Where a servo's lead leaves its case, we need a piece that keeps splashes out, stops a tug from reaching the solder joints and eases the bend of the wires. Yearly need: 20,000.

Take x = 0 at the outside of the end wall, positive inward, and z = 0 at the case's base. The wall is 2.0 mm thick, with an open-topped notch 6.4 mm wide whose floor is at z = 0.85. A flat metal face closes the notch at z = 3.6 over the outer 1.1 mm. Inside, the case floor is at z = 1.0 and the room is 9.6 mm wide. A 0.6 mm seal ring crosses the notch between x = 0.4 and 1.15, in a groove whose floor is at z = 3.12. Three round wires, 1.5 mm each, lie side by side at z = 2.05. Outside, keep within 7 mm of the wall. Grease may reach it.

Nitrile, because it stands grease and is soft enough to seal by squeeze alone. It is moulded in one piece with the wire passage formed by a slide.

The neck is 6.6 mm wide in the 6.4 mm notch and stands 0.1 mm over at top and bottom, so closing the case compresses it. A flange inside the wall, 8.4 mm wide and 1 mm thick, overlaps the notch by 1 mm a side and takes the tug. A slot across the neck's top, down to z = 3.12, lets the seal ring run on without a hump.

The three wire holes are 1.35 mm, so the rubber is stretched on the 1.5 mm wires, both to grip and to seal. A 0.5 mm slit joins them.

Outside, a 7.4 × 3.1 mm sleeve runs 5.9 mm along the wires to spread the bend, ending in a slightly larger collar.

CAD program (FreeCAD, mm):

```python
"""Strain relief. Here x = 0 is the middle of the case, so the outside of the end wall is at x = -19.5; +x points inward and z = 0 is the case's base."""

import math

import FreeCAD as App
import Part
from FreeCAD import Vector

CASE_L = 39
SINK_Z = 3.6
SEAL_LAND = 0.4
SEAL_DEPTH = 0.48
LIP_INSET = 1.15
LIP_T = 0.85
FLOOR_T = 1
NOTCH_W, NOTCH_Z = 6.4, 0.85  # takes the strain relief
WIRE_D, LEAD_Z = 1.5, 2.05
RELIEF_X, RELIEF_W, RELIEF_H, RELIEF_COLLAR_L, RELIEF_COLLAR = -25.4, 7.4, 3.1, 0.9, 0.25
RELIEF_FLANGE_T, RELIEF_FLANGE_W, RELIEF_SQUEEZE = 1, 8.4, 0.1
RELIEF_GRIP, RELIEF_WEB = 0.15, 0.5


def lead_passage():
    """Three wires side by side; the rubber is tight on them, to grip and to seal."""
    r = (WIRE_D - RELIEF_GRIP) / 2
    h = RELIEF_WEB / 2
    d = math.sqrt(r**2 - h**2)  # from a wire's centre to where the web meets its hole

    def pt(y, z):
        return Vector(RELIEF_X, y, LEAD_Z + z)

    edges = [
        Part.LineSegment(pt(-WIRE_D + d, h), pt(-d, h)),
        Part.Arc(pt(-d, h), pt(0, r), pt(d, h)),
        Part.LineSegment(pt(d, h), pt(WIRE_D - d, h)),
        Part.Arc(pt(WIRE_D - d, h), pt(WIRE_D + r, 0), pt(WIRE_D - d, -h)),
        Part.LineSegment(pt(WIRE_D - d, -h), pt(d, -h)),
        Part.Arc(pt(d, -h), pt(0, -r), pt(-d, -h)),
        Part.LineSegment(pt(-d, -h), pt(-WIRE_D + d, -h)),
        Part.Arc(pt(-WIRE_D + d, -h), pt(-WIRE_D - r, 0), pt(-WIRE_D + d, h)),
    ]
    return Part.Face(Part.Wire([e.toShape() for e in edges]))


def rounded_bar(length, width, height, radius):
    """Bar along x from RELIEF_X, centred on the leads, with its long edges rounded."""
    bar = Part.makeBox(length, width, height, Vector(RELIEF_X, -width / 2, LEAD_Z - height / 2))
    return bar.makeFillet(radius, [e for e in bar.Edges if e.BoundBox.XLength > length / 2])


wall_out, wall_in = -CASE_L / 2, -CASE_L / 2 + LIP_INSET + LIP_T
body = rounded_bar(wall_out - RELIEF_X, RELIEF_W, RELIEF_H, 0.5)
collar = rounded_bar(RELIEF_COLLAR_L, RELIEF_W + 2 * RELIEF_COLLAR, RELIEF_H + 2 * RELIEF_COLLAR, 0.6)
# neck, squeezed in the notch
neck_w = NOTCH_W + 2 * RELIEF_SQUEEZE
neck = Part.makeBox(wall_in - wall_out, neck_w, SINK_Z - NOTCH_Z + 2 * RELIEF_SQUEEZE,
                    Vector(wall_out, -neck_w / 2, NOTCH_Z - RELIEF_SQUEEZE))
# flange inside the wall
flange = Part.makeBox(RELIEF_FLANGE_T, RELIEF_FLANGE_W, SINK_Z + RELIEF_SQUEEZE - FLOOR_T,
                      Vector(wall_in, -RELIEF_FLANGE_W / 2, FLOOR_T))
relief = body.multiFuse([collar, neck, flange]).removeSplitter()
# the seam ring crosses here
seam = Part.makeBox(LIP_INSET - SEAL_LAND, RELIEF_W, 1,
                    Vector(wall_out + SEAL_LAND, -RELIEF_W / 2, SINK_Z - SEAL_DEPTH))
relief = relief.cut(seam)
relief = relief.cut(lead_passage().extrude(Vector(wall_in + RELIEF_FLANGE_T - RELIEF_X, 0, 0)))

result = relief.removeSplitter()
Part.show(result)
```
